- Latches a rack server to its slide rail; a finger pull on a tab frees it. Two per server, 40,000 a year.
- Datum: y back from the post face, z up from the server's underside.
- Pivot: 2 mm pin at y = -28, z = 13.5, between cheeks 2 mm apart.
- It passes a steel plate at y = -1.5 to 0 through a slot 2 wide, z = 16.5 to 26.5. The slot's ends stop it at rest and after 9° of swing.
- The rail's catch lies just behind the plate: hold it from y = 4, reaching at least 2.5 mm below the slot. Sliding the server in must lift the hook by itself.
- Spring: 5 mm outside, 4 inside, axis z = 21.5, from y = -33.5, fitted length 8; pushes back with 4 N, 6 N when pulled.
- The plastic tab is moulded round the upper end, pulled forward at z = 31.4.

Pulling forward has to lift the rear end, so the hook is a bell crank: a long arm back through the plate and a short one up to the tab. It is flat, so it can be blanked in one stroke from 1.5 mm galvanised steel, which runs freely in the 2 mm slot. Tumbling takes off the burrs.

The barb stands 3 mm below the arm. It is 32 mm behind the pivot, so 9° lifts it 32 x sin 9° = 5 mm and clears the slot's lower edge by 2 mm. Behind it the nose slopes up at about 33°, so the rail's catch lifts the hook as the server slides in.

A tang 3 mm high and 2.5 mm long centres the spring. The spring acts 8 mm above the pivot and the tab about 18 mm, so 6 N of spring needs under 3 N of pull. A second 2.3 mm hole lets the tab's plastic flow through and lock.

The model, in CadQuery:

```python
"""Ear hook. Bell crank; its barb drops behind the rail's catch."""

from math import cos, radians, sin
import cadquery as cq

HEIGHT = 43
PIN_D = 2
EAR_FRONT = -35
EAR_WALL = 1.5
BRACKET_T = 1.5
HOOK_PIVOT, HOOK_SWING, HOOK_SLOT, HOOK_SPRING_Z = (-28, 13.5), 9, 10, 21.5
HOOK_SPRING = dict(wire=0.5, outer=5, active_coils=5, free_length=11, fitted_length=8)


def span(middle, size):
    return middle - size / 2, middle + size / 2


(y, z), low, seat = HOOK_PIVOT, HEIGHT / 2 - HOOK_SLOT / 2, EAR_FRONT + EAR_WALL + HOOK_SPRING["fitted_length"]
high = z + (low + HOOK_SLOT - z) * cos(radians(HOOK_SWING)) - (-y) * sin(radians(HOOK_SWING))  # meets the slot's top when pulled
tang = span(HOOK_SPRING_Z, 3)

outline = [
    (y - 3.8, z - 4), (y + 5, z - 4), (y + 14, low), (4, low), (4, low - 3), (6, low - 3),
    (16, high - 2), (16, high), (seat + 6, high), (seat + 6, 31), (seat, 31),
    (seat, tang[1]), (seat - 2.5, tang[1]), (seat - 2.5, tang[0]), (seat, tang[0]),
    (seat, z + 4), (y - 3.8, z + 4),
]

hook = (
    cq.Workplane("YZ")
    .polyline(outline)
    .close()
    .extrude(BRACKET_T / 2, both=True)
    .edges("|X")
    .fillet(0.5)
    .pushPoints([HOOK_PIVOT, (seat + 3, 28.2)])  # the second hole anchors the tab
    .circle((PIN_D + 0.3) / 2)
    .cutThruAll()
)

result = hook
```
